Wanted: the motor pinion for a robot's base axis, 300 a year.

It drives a wheel of 95 teeth, module 2, 14 mm wide, at 122 mm centres. The motor hangs shaft down above. Its face is 88 mm above the wheel's lower face; the shaft is 22 mm in diameter and 55 mm long, with an 8 mm key, 32 mm long, centred 27 mm from the motor's face. The shaft end has an M6 thread.

A 60 × 80 × 8 lip seal runs directly on the pinion, 62 to 70 mm above the wheel's lower face, and keeps the gear grease out of the motor. Fitters lift the motor straight up with the pinion still on it, through that seal.

Peak torque is 24 N m, top speed about 3200 rpm, and it reverses constantly. Price matters more here than the last hundredth of backlash.

The 122 mm centres and 95 teeth leave 27 teeth for the pinion. Its tips are 58 mm across. They pass the 60 mm seal, but not clear of it: a free lip is 1 to 2 mm smaller than its shaft, so the teeth can brush it when the motor comes out or goes in. Sharp ends would nick it, so the tips have a 0.5 mm chamfer at both ends, turned on the blank and brushed smooth after hobbing, before hardening. The ends are then 57 mm across, smaller than the free lip. Guide the motor on two long studs in its screw holes, grease the lip, and fit a new seal whenever the motor has been out. The teeth are 16 mm wide and overlap the wheel by 1 mm on each side, so the chamfers take nothing from the contact.

Peak tooth force is 24 / 0.027 ≈ 890 N, about 90 MPa at the root. The seal track runs at 10 m/s. Both want a hard surface, so I use 16MnCr5, hobbed and case-hardened. Bore and track are ground. The flanks are not, which saves cost and leaves some backlash. The grinding wheel can't finish a blind bore right down to its floor, where the shaft seats, so a relief 23 mm across and 2 mm wide is turned there before hardening.

Above the teeth the body necks down to 42 mm, below the tooth root, so that the hob runs out freely. It then widens to the 60 mm track, with a lead-in for the seal.

An M6 screw, sunk in the lower end, pulls the pinion onto the shaft. A copper sealing ring goes under its head, since grease could otherwise get past the lip seal through the screw hole, bore and keyway. The keyway is blind; a groove 31 mm across and 4 mm wide, turned before the keyway is cut, ends it, for the broach to run out. The keyway's corners lie on a 29.7 mm circle, so in a 29 mm groove the broach would strike solid metal, 0.4 mm deep.

CAD program (FreeCAD, mm):

```python
"""J1 pinion. z = 0 is its lower end, 1 mm below the wheel's lower face.

PAD_TOP (the motor's face) and PINION_Z (the pinion's lower end) are heights above the robot's floor.
"""

import math
import FreeCAD as App
import Part
from FreeCAD import Vector

LEAD = 0.6  # lead-in chamfer of seats, spigots and shaft ends
MOTOR_SHAFT, MOTOR_REACH, MOTOR_KEY = 22, 55, 8
KEY_RISE = {4: 1.5, 5: 2, 6: 2.5, 8: 3}  # DIN 6885: how far a key stands out of its shaft
KEYWAY_PLAY = 0.3
MODULE = 2
PINION_TEETH = 27
BACKLASH = 0.1
PAD_TOP = 416
PINION_TIP = MODULE * (PINION_TEETH + 2) / 2
PINION_Z, PINION_FACE, PINION_LENGTH, PINION_SINK = 327, 16, 81, 11
PINION_FLOOR = PAD_TOP - MOTOR_REACH - PINION_Z
PINION_CHAMFER = 0.5  # on the tips at both ends of the teeth, which pass the seal's lip
PINION_RUN_OUT_D, PINION_RUN_OUT = 23, 2  # a relief at the bore's floor, for the grinding wheel
# (radius, z) from the lower end to the upper
OUTSIDE = [
    (PINION_TIP - PINION_CHAMFER, 0),
    (PINION_TIP, PINION_CHAMFER),
    (PINION_TIP, PINION_FACE - PINION_CHAMFER),
    (PINION_TIP - PINION_CHAMFER, PINION_FACE),
    (21, PINION_FACE),
    (21, 42),
    (28.5, 42),
    (30, 46),
    (30, PINION_LENGTH - 1),
    (29, PINION_LENGTH),
]
INSIDE = [
    (6, 0),
    (6, PINION_SINK),
    (3.3, PINION_SINK),
    (3.3, PINION_FLOOR),
    (PINION_RUN_OUT_D / 2, PINION_FLOOR),
    (PINION_RUN_OUT_D / 2, PINION_FLOOR + PINION_RUN_OUT),
    (11.01, PINION_FLOOR + PINION_RUN_OUT),
    (11.01, PINION_LENGTH - LEAD),
    (11.01 + LEAD, PINION_LENGTH),
]
PINION_KEYWAY = PINION_LENGTH - 36
PINION_RELIEF_D, PINION_RELIEF = 31, 4  # a groove ends the blind keyway, for the broach to run out and drop its chips; it clears the keyway's corners, which lie on a 29.7 mm circle

ORIGIN, Z_AXIS = Vector(0, 0, 0), Vector(0, 0, 1)


def polar(r, angle):
    return Vector(r * math.cos(math.radians(angle)), r * math.sin(math.radians(angle)), 0)


def lathe(outside, inside):
    """A turned piece from its outside and its bore."""
    points = [Vector(r, 0, z) for r, z in outside + inside[::-1]]
    profile = Part.Face(Part.makePolygon(points + points[:1]))
    # start the turn in a tooth gap, so that the seam crosses no tooth
    profile.rotate(ORIGIN, Z_AXIS, 180 / PINION_TEETH)
    return profile.revolve(ORIGIN, Z_AXIS, 360)


def flank(module, teeth, backlash, steps=5):
    """(radius, half angle of the tooth) up a 20 degree involute, from where it starts to the tip."""
    pitch, pressure = module * teeth / 2, math.radians(20)
    base, involute = pitch * math.cos(pressure), lambda a: math.tan(a) - a
    low = max(base, pitch - module)
    radii = [low + (pitch + module - low) * (k / steps) ** 1.3 for k in range(steps + 1)]
    return [(r, math.degrees((math.pi * module / 2 - backlash) / (2 * pitch) + involute(pressure) - involute(math.acos(base / r)))) for r in radii]


def tooth_gaps(teeth, face):
    side, half = flank(MODULE, teeth, BACKLASH), 180 / teeth
    root = MODULE * (teeth / 2 - 1.25)
    foot = (half - side[0][1]) * 0.45
    edges = []
    for s in (-1, 1):
        points = [polar(r, half + s * (half - a)) for r, a in side]
        curve = Part.BSplineCurve()
        curve.interpolate(points)
        edges.append(curve.toShape())
        edges += Part.makePolygon([points[0], polar(root + 0.2, half + s * 1.7 * foot), polar(root, half + s * foot), polar(root, half)]).Edges
        edges.append(Part.makeLine(points[-1], polar(side[-1][0] + 1, half)))
    gap = Part.Face(Part.Wire(Part.sortEdges(edges)[0])).extrude(Vector(0, 0, face))
    return [gap.rotated(ORIGIN, Z_AXIS, k * 360 / teeth) for k in range(teeth)]


pinion = lathe(OUTSIDE, INSIDE)
pinion = pinion.cut(tooth_gaps(PINION_TEETH, PINION_FACE))
pinion = pinion.cut(Part.makeCylinder(PINION_RELIEF_D / 2, PINION_RELIEF, Vector(0, 0, PINION_KEYWAY - PINION_RELIEF)))

keyway_width = MOTOR_KEY + 0.02
keyway = Part.makeBox(
    MOTOR_SHAFT / 2 + KEY_RISE[MOTOR_KEY] + KEYWAY_PLAY,
    keyway_width,
    PINION_LENGTH - PINION_KEYWAY,
    Vector(0, -keyway_width / 2, PINION_KEYWAY),
)
pinion = pinion.cut(keyway)

result = pinion
Part.show(result)
```
